In a desktop robot arm each pitch joint is a servo with a horn on both faces. This piece takes hold of both horns and carries the next link. Datum: joint axis and the servo's middle plane.

- Horn faces lie 25 mm either side of the middle. Each horn is 21 mm across with four M2 threads on a 16.66 mm circle. The undriven one floats 0.4 mm each way.
- The next link bolts on 25.4 mm from the axis, with four M2 screws on the same circle.
- The servo's end sweeps a 17 mm radius inside.
- The driven horn passes 1.6 N m.
- A flat lead, 5.5 mm wide, enters from outside a horn and runs on through the link's centre. Its plug is 12.4 × 4.8 mm.
- Cover clips, 5.4 mm long, grip both sides across a 22 mm width, centred 18.2 mm from the axis.
- Three per arm, 1,200 a year.

Two parallel faces joined across one end make a U, and 1,200 a year suits laser cutting and two bends. I take 2 mm 5052, which bends cleanly at a 2 mm radius. The inside is 50 mm wide, equal to the distance over the horns; the floating horn takes up the bending error.

The driven cheek carries the torque through four screws, 1.6 / (4 × 0.00833) = 48 N each. The web is then twisted: in a strip 22 × 2 mm, 1,600 / (22 × 2² / 3) ≈ 55 MPa. That is shear, in which 5052-H32 yields near 110 MPa. It rises beside the windows, so this needs a load test.

An 8 mm window through each bend lets the lead in from outside the cheek. In the web, a 14.6 × 6.6 mm slot lies at 45° between the screws and passes the plug. Shallow waists in the cheeks, 5.7 mm long, seat the clips and keep them from sliding.

CAD program (build123d, mm):

```python
"""Yoke. The outside of the web is z = 0; the joint axis runs along y at z = 25.4."""

import math
from build123d import *

M2_CLOSE = 2.2
PATTERN_R = 8.33
CENTRE_HOLE = 8
SHEET, BEND_R = 2, 2
WIDTH, WAIST = 25, 22
CASE_H = 38.3
FACE = CASE_H / 2
HORN_H = 5.85
CORNER_R = 1.5
WAIST_RAMP, WAIST_FROM_LEG = 1.2, 6
CABLE_HOLE = 10
PLUG_WAY_L, PLUG_WAY_W, PLUG_WAY_R = 14.6, 6.6, 2.5  # a lead is drawn through a link with its plug on
HAND_HOLE, HAND_HOLE_X, HAND_SPARE_X = 7, 14.5, 21
YOKE_H, YOKE_HALF = 25.4, FACE + HORN_H + SHEET
WINDOW_W, WINDOW_Z, WINDOW_Y = 8, 12.5, 20
SPARE_Y = 15
CLIP_H = 5.4
CLIP_FROM_WEB = 7.2
CLIP_PLAY = 0.3  # along the cheek's waist


def polar(radius, angle):
    return radius * math.cos(math.radians(angle)), radius * math.sin(math.radians(angle))


DIAMOND = [polar(PATTERN_R, a) for a in range(0, 360, 90)]


def channel_section(half, height):
    """A bent U about the y-z origin, its web on z = 0 and its legs up."""
    with BuildSketch(mode=Mode.PRIVATE) as section:
        RectangleRounded(2 * half, 4 * height, BEND_R + SHEET, align=(Align.CENTER, Align.MIN))
        with Locations((0, SHEET)):
            RectangleRounded(2 * (half - SHEET), 4 * height, BEND_R, align=(Align.CENTER, Align.MIN), mode=Mode.SUBTRACT)
        Rectangle(2 * half, height, align=(Align.CENTER, Align.MIN), mode=Mode.INTERSECT)
    return section.sketch


def waist(width, length):
    """A shallow notch in each edge of a strip that runs along y."""
    depth, floor, mouth = (WIDTH - WAIST) / 2, length / 2, length / 2 + WAIST_RAMP
    with BuildSketch(mode=Mode.PRIVATE) as notches:
        with PolarLocations(width / 2, 2):
            Polygon((0, -mouth), (0, mouth), (-depth, floor), (-depth, -floor), align=None)
    return notches.sketch


def clip_waist(width):
    """The seat of a magnet clip on a leg; y from the outside of the web."""
    return Pos(0, CLIP_FROM_WEB) * waist(width, CLIP_H + CLIP_PLAY)


def plug_way(angle):
    """A slot between the four screws of the hole pattern."""
    with BuildSketch(mode=Mode.PRIVATE) as slot:
        RectangleRounded(PLUG_WAY_L, PLUG_WAY_W, PLUG_WAY_R, rotation=angle)
    return slot.sketch


def web_cuts(half, width, on_tube=True, spare_y=None):
    """The holes and the waist of a web."""
    with BuildSketch(mode=Mode.PRIVATE) as cuts:
        Circle(CABLE_HOLE / 2)
        with Locations(*DIAMOND):
            Circle(M2_CLOSE / 2)
        if on_tube:
            add(plug_way(45))
        else:
            with PolarLocations(HAND_HOLE_X, 2):
                Circle(HAND_HOLE / 2)
            with PolarLocations(HAND_SPARE_X, 2):
                Circle(M2_CLOSE / 2)
        if spare_y:
            with GridLocations(2 * PATTERN_R, 2 * spare_y, 2, 2):
                Circle(M2_CLOSE / 2)
        add(waist(width, 2 * (half - WAIST_FROM_LEG)))
    return cuts.sketch


def yoke_cheek():
    """A cheek with the horn's hole pattern; y from the outside of the web."""
    with BuildSketch(mode=Mode.PRIVATE) as cheek:
        Rectangle(WIDTH, YOKE_H, align=(Align.CENTER, Align.MIN))
        with Locations((0, YOKE_H)):
            Circle(WIDTH / 2)
            Circle(CENTRE_HOLE / 2, mode=Mode.SUBTRACT)
            with PolarLocations(PATTERN_R, 8):
                Circle(M2_CLOSE / 2, mode=Mode.SUBTRACT)
        add(clip_waist(WIDTH), mode=Mode.SUBTRACT)
    return cheek.sketch


with BuildPart() as yoke:
    with BuildSketch(Plane.YZ):
        add(channel_section(YOKE_HALF, YOKE_H + WIDTH))
    extrude(amount=WIDTH / 2, both=True)
    with BuildSketch(Plane.XZ):
        add(yoke_cheek())
    extrude(amount=2 * YOKE_HALF, both=True, mode=Mode.INTERSECT)
    with BuildSketch():
        add(web_cuts(YOKE_HALF, WIDTH, spare_y=SPARE_Y))
    extrude(amount=SHEET, mode=Mode.SUBTRACT)
    # a cable window runs through each bend
    reach = YOKE_H - WINDOW_Z
    with BuildPart(mode=Mode.PRIVATE) as window:
        with Locations((0, WINDOW_Y, reach)):
            Box(WINDOW_W, reach, 2 * reach, align=(Align.CENTER, Align.MIN, Align.MAX))
        with BuildSketch(Plane.XY.offset(reach)):
            with Locations((0, WINDOW_Y)):
                RectangleRounded(WINDOW_W, 2 * reach, CORNER_R, align=(Align.CENTER, Align.MIN))
        extrude(amount=-2 * reach, mode=Mode.INTERSECT)
        with BuildSketch(Plane.XZ):
            RectangleRounded(WINDOW_W, 2 * reach, CORNER_R)
        extrude(amount=-2 * YOKE_HALF, mode=Mode.INTERSECT)
    add(window.part, mode=Mode.SUBTRACT)
    add(window.part, rotation=(0, 0, 180), mode=Mode.SUBTRACT)

result = yoke.part
```
